Service staff take off the back of this serving robot's chest to reach the wiring, so it has to be a separate cover; 200 are made a year. It joins the front cover in an upright plane through the neck and shoulders. Heights are from its lower edge. The lower shell ends 3 mm below that edge, and its collar rises 7 mm inside this cover, at least 1.5 mm off the wall. Four posts with M4 threads end 100.5 mm behind that plane, at 85 mm to each side and at 129 and 229 mm. An 80 mm neck tube rises through the top. At 202 mm a 20 mm arm tube leaves on each side, with 3 mm cables centred up to 17 mm from its axis. A push button with a 16 mm thread and a rocker switch for a 23 mm hole, in panels up to 4 mm, sit at 179 mm, 40 mm either side of centre, the button on the right seen from behind. Pushes reach 65 N, and spills and wet cloths are usual.

The cover is a curved skin held by a frame behind it, so it needs no strength beyond a hand's push. Vacuum-formed ABS with a 3 mm wall, routed and painted, suits 200 a year and stands wet cloths.

Switches and screw heads need a flat seat, and a rounded back has none. I therefore raise a flat pad of 196 × 137 mm, 103.5 mm behind the joint plane. Its wall, where it is the full 3 mm, then lies on the posts' ends, and four 4.5 mm holes take the screws. Forming thins the sheet unevenly, so washers glued inside the holes must make up a wall that comes out thinner. The pad's sides lean by 3 degrees to release from the mould. It also holds the 16.2 mm and 23 mm switch holes, within the rocker's panel limit.

The neck opening is half of an 81.4 mm circle, 0.7 mm clear of the tube. Each side has half of a 36 mm hole, so the cover comes off backward past the arm tubes and their cables. Centred 17 mm from the tube's axis, the outermost cable would reach 18.5 mm, 0.5 mm past the hole's edge. I therefore ask the wiring's designer to have the cables tied side by side against the tube before the cover goes on; there they reach 13 mm.

Foam keeps spills from the wiring. If the covers only butted, a gap of 0.18 mm would let water in, so this one's joint edge stops 1 mm from the joint plane and carries closed-cell foam tape 3 mm wide and 1.5 mm thick. The front cover's edge stands 0.09 mm from the plane, which squeezes the tape to 1.09 mm, by 27%. Round the neck, even 0.5 mm of bare play would be an open ring above the wiring; the 0.7 mm here is filled by 1 mm closed-cell foam tape round the tube, squeezed 30%. I ask the front cover's designer to open its half of the neck to 81.4 mm too, and to leave its joint edge where it is. The 8 mm ring round each arm tube is filled by a slit ring of soft closed-cell foam, 20 mm inside, 40 mm outside and 10 mm wide. It is put round the arm tube before the covers, slit downward, and notched for the cables tied to the tube.

The model, in CadQuery:

```python
"""Torso back. Built facing -y, with the joint plane at y = 0. z = 0 is the floor, and the cover's lower edge is at z = 933."""

import math
import cadquery as cq

WALL = 3
SEAM = 1  # from the joint plane to the joint edge, which carries 1.5 mm foam tape
WAIST_Z = 930
WAIST_GAP = 3
TORSO = [(910, 108, 86, 2.4), (945, 109, 86, 2.4), (990, 121, 90, 2.6), (1037, 135, 95, 2.9), (1085, 143, 97, 3.2), (1125, 144, 96, 3.5), (1162, 144, 89, 3.5),
         (1186, 138, 75, 3.2), (1198, 118, 60, 2.8), (1203, 78, 48, 2.3), (1205, 35, 35, 2)]
DRAFT = 3  # of torso and plinth
PLINTH_W, PLINTH_H, PLINTH_R, PLINTH_Y, SCREEN_Z = 196, 137, 10, 103.5, 1112  # the back's plinth
NECK_D = 80
NECK_PLAY = 0.7  # filled by 1 mm foam tape round the neck tube
RELEASE_X = -40
ROCKER_X = 40
RELEASE_HOLE = 16.2
ROCKER_HOLE = 23
SHOULDER_HOLE = 36
CLEAR = {3: 3.4, 4: 4.5, 5: 5.5, 6: 6.6, 8: 9}  # clearance holes
BAR_Z = 1135
CHEST_X = 85
CHEST_Z = 50
CHEST_POSTS = [(x, SCREEN_Z + z) for x in (CHEST_X, -CHEST_X) for z in (-CHEST_Z, CHEST_Z)]


def spline(rows):
    """The natural cubic spline through rows of numbers, as a function of 0 to 1."""
    steps = [math.dist(a[:3], b[:3]) for a, b in zip(rows, rows[1:])]
    knots, last = [sum(steps[:k]) for k in range(len(rows))], len(rows) - 1
    columns = []
    for values in zip(*rows):
        gain, bend = [0] * (last + 1), [0] * (last + 1)
        for k in range(1, last):
            pivot = 2 * (steps[k - 1] + steps[k]) - steps[k - 1] * gain[k - 1]
            kink = (values[k + 1] - values[k]) / steps[k] - (values[k] - values[k - 1]) / steps[k - 1]
            gain[k], bend[k] = steps[k] / pivot, (6 * kink - steps[k - 1] * bend[k - 1]) / pivot
        for k in range(last - 1, 0, -1):
            bend[k] -= gain[k] * bend[k + 1]
        columns.append((values, bend))

    def row(t):
        k = min(max(sum(s <= t * knots[-1] for s in knots) - 1, 0), last - 1)
        b = (t * knots[-1] - knots[k]) / steps[k]
        a = 1 - b
        return [a * v[k] + b * v[k + 1] + ((a**3 - a) * m[k] + (b**3 - b) * m[k + 1]) * steps[k] ** 2 / 6 for v, m in columns]

    return row


def surface(rows, draft=0):
    """A skin through rows (z, half width, half depth, fullness[, x, slant]): its point at t along it and at an angle round it (0 is +x, 90 is -y), inset along the normal.
    With draft, its sides and top lean in from the seam."""
    row = spline([(r[0], r[1], r[4] if len(r) > 4 else 0, r[2], r[3], r[5] if len(r) > 4 else 0) for r in rows])

    def spot(t, angle):
        z, wide, x, deep, full, slant = row(t)
        c, s = math.cos(math.radians(angle)), math.sin(math.radians(angle))
        r = (abs(c) ** full + abs(s) ** full) ** (-1 / full)
        lean = math.tan(math.radians(draft)) * deep * r * s * (z - rows[0][0]) / (rows[-1][0] - rows[0][0])
        across = (wide - 1.4 * lean) * r * c
        return cq.Vector(x + across * math.cos(math.radians(slant)), -deep * r * s, z - lean + across * math.sin(math.radians(slant)))

    def point(t, angle, inset=0):
        out = (spot(t + 1e-4, angle) - spot(t - 1e-4, angle)).cross(spot(t, angle + 0.01) - spot(t, angle - 0.01)).normalized()
        return spot(t, angle) - out * inset

    return point


def flattened(points):
    """The points of an end section, brought into one plane."""
    middle = points[len(points) // 2]
    normal = (points[0] - middle).cross(points[-1] - middle).normalized()
    return [p - normal * (p - middle).dot(normal) for p in points]


def lofted(skin, inset, sections=40):
    """The half of a skin on the -y side as a solid, reaching a little past its seam."""
    outlines = []
    for k in range(sections):
        points = [skin(k / (sections - 1), angle, inset) for angle in range(-12, 193, 6)]
        points = flattened(points) if k in (0, sections - 1) else points
        curve = cq.Edge.makeSpline(points, parameters=list(range(len(points))))
        outlines.append(cq.Wire.assembleEdges([curve, cq.Edge.makeLine(points[-1], points[0])]))
    return cq.Workplane(obj=cq.Solid.makeLoft(outlines))


def block(x0, x1, y0, y1, z0, z1):
    return cq.Workplane(origin=(x0, y0, z0)).box(x1 - x0, y1 - y0, z1 - z0, centered=False)


torso_skin = surface(TORSO, DRAFT)


def plinth(inset):
    less = inset * (1 - math.tan(math.radians(DRAFT)))
    depth = 50

    def outline(grow):
        return (
            cq.Sketch()
            .rect(PLINTH_W - 2 * less + 2 * grow, PLINTH_H - 2 * less + 2 * grow)
            .vertices()
            .fillet(PLINTH_R - less + grow)
        )

    back = outline(depth * math.tan(math.radians(DRAFT))).moved(cq.Location(cq.Vector(0, 0, -depth)))
    return (
        cq.Workplane("XZ", origin=(0, inset - PLINTH_Y, SCREEN_Z))
        .placeSketch(outline(0), back)
        .loft(ruled=True)
        .faces("<Y")
        .edges()
        .fillet(4.5 - inset)
    )


def chest(body, inset):
    """A solid of the torso's skin with the plinth blended into it."""
    solid = body.union(plinth(inset))
    skin = max(solid.faces("%BSPLINE").vals(), key=lambda f: f.Area())
    return solid.newObject(skin.innerWires()[0].Edges()).fillet(2.4 + 0.7 * inset)


def plinth_holes(points, diameter):
    return cq.Workplane("XZ", origin=(0, -PLINTH_Y, 0)).pushPoints(points).circle(diameter / 2).extrude(5, both=True)


def torso_half():
    outside, inside = [chest(lofted(torso_skin, inset), inset) for inset in (0, WALL)]
    neck = cq.Workplane(origin=(0, 0, TORSO[-1][0])).circle(NECK_D / 2 + NECK_PLAY).extrude(15, both=True)
    shoulders = cq.Workplane("YZ", origin=(0, 0, BAR_Z)).circle(SHOULDER_HOLE / 2).extrude(200, both=True)
    return (
        outside.intersect(block(-200, 200, -200, -SEAM, WAIST_Z + WAIST_GAP, 1300))
        .cut(inside)
        .cut(neck)
        .cut(shoulders)
        .cut(plinth_holes(CHEST_POSTS, CLEAR[4]))
    )


result = (
    torso_half()
    .cut(plinth_holes([(-RELEASE_X, SCREEN_Z)], RELEASE_HOLE))
    .cut(plinth_holes([(-ROCKER_X, SCREEN_Z)], ROCKER_HOLE))
)
```
